Needed: 20,000 a year of a plain bearing for the swivelling caster of a toy robot, to run dry and without service.

Heights in mm from the bearing's lower end, which is 31.8 above the floor.

- Steel stem, 4.0 across, turns slowly in it. A clip on the stem sits at 12.4, and the bearing must end just below it.
- A steel washer, 9 across, presses on the lower end.
- Housing: two plastic halves that close round it sideways. They have two ribs, from 1.9 to 3.3 and from 8.9 to 10.3, each with an 8.1 hole. Between the ribs the room is 12.4 wide.
- It must stay in place both when the robot stands and when it is lifted.
- Load: 16 N upward at the washer, 6 off the axis, with 8 N of drag at the floor.
- Household dust.

Acetal runs dry on steel, and moulding gives the bush its collar at no extra cost. Because the housing closes from the side, the collar can be wider than the holes. It is 10.8 mm across and 5.3 mm high, and sits between the two ribs with 0.15 mm free at each end. It holds the bush in both directions without screw or glue.

The body is 8 mm across and 12.2 mm long, ending 0.2 mm under the clip. The bore is 4.2 mm at the lower end, with a 0.4 mm lead-in for the stem, and widens upward by the mould's draft.

The drag and the offset load try to tilt the bush. About the lower rib that is 8 × 34.4 + 16 × 6 = 371 N mm. With the ribs 7 mm apart the upper one takes 53 N and the lower one 53 + 8 = 61 N, and 61 / (8 × 1.4) = 5.4 MPa is a low pressure for acetal.

CAD program (build123d, mm):

```python
"""Caster bush."""

import math
from build123d import *

DRAFT = 0.6  # degrees, on the bore
SLOPE = math.tan(math.radians(DRAFT))
SIDES = (1, -1)
STEM_D = 4
CASTER_BUSH_Z = 31.8
CASTER_BUSH_H = 12.2
CASTER_RIBS, CASTER_BUSH_D = (34.4, 41.4), 8

bore, r = STEM_D / 2 + 0.1, CASTER_BUSH_D / 2
low, high = (z + s * 0.85 - CASTER_BUSH_Z for z, s in zip(CASTER_RIBS, SIDES))
with BuildPart() as bush:
    with BuildSketch(Plane.XZ):
        with BuildLine():
            Polyline((bore, 0.4), (bore + 0.4, 0), (r - 0.04, 0), (r, low), (r + 1.4, low), (r + 1.3, high), (r, high), (r - 0.04, CASTER_BUSH_H), (bore + SLOPE * CASTER_BUSH_H, CASTER_BUSH_H), close=True)
        make_face()
    revolve(axis=Axis.Z)

result = bush.part
```
